The core of a floor robot's brush roller.
- Datum: roller axis, middle of its length.
- End plugs, one at each end, butt against this part at ±68 mm and reach up to 7 mm inside. They are glued, and will be made to suit its bore.
- The driven plug has a key 2.88 mm wide that reaches 3.5 mm in from the end.
- Two rubber sleeves with blades, each 68 mm long, are glued round the outside and made to suit it. Blade tips run at radius 19, and the blades want about 9 mm of free height.
- Torque up to 0.12 N m, at about 1,200 rpm; up to 10 N across the middle from the floor.
- It must run true, or the blades beat on the floor.
- Damp dust, hair.

A straight, stiff core with the same section all along is what stock tube gives. Moulded in plastic, a 136 mm core would need 0.6° of draft, which is 1.4 mm a side from end to end. I saw it from aluminium tube, 16 mm outside with a 1 mm wall, and tumble off the burrs. It needs no mould.

The 16 mm leave 11 mm to the blade tips: 1.5 mm for the sleeve and 9.5 mm of blade. Under 10 N at the middle the tube bends by 10 x 136³ / (48 x 70,000 x 1,331) = 0.006 mm.

One keyway, 3 mm wide and 5 mm long, is milled through the wall at the driven end, so the drive does not hang on glue alone. The key pushes with 0.12 / 0.0075 = 16 N on 3.5 x 0.8 mm of wall, or under 6 MPa. The other end stays plain.

The part in CadQuery (millimetres):

```python
"""Roller tube."""

import cadquery as cq

ROLLER_X = 68
TUBE_D = 16
TUBE_KEY = (3, 5)

width, depth = TUBE_KEY
length = depth + 1.5 * width  # the slot runs out past the end of the tube

tube = (
    cq.Workplane("XY")
    .circle(TUBE_D / 2)
    .circle(TUBE_D / 2 - 1)
    .extrude(ROLLER_X, both=True)
)

keyway = (
    cq.Workplane("YZ", origin=(TUBE_D / 2 - 2, 0, 0))
    .center(0, ROLLER_X - depth + length / 2)
    .slot2D(length, width, 90)
    .extrude(TUBE_D / 2 + 2)
)

result = tube.cut(keyway)
```
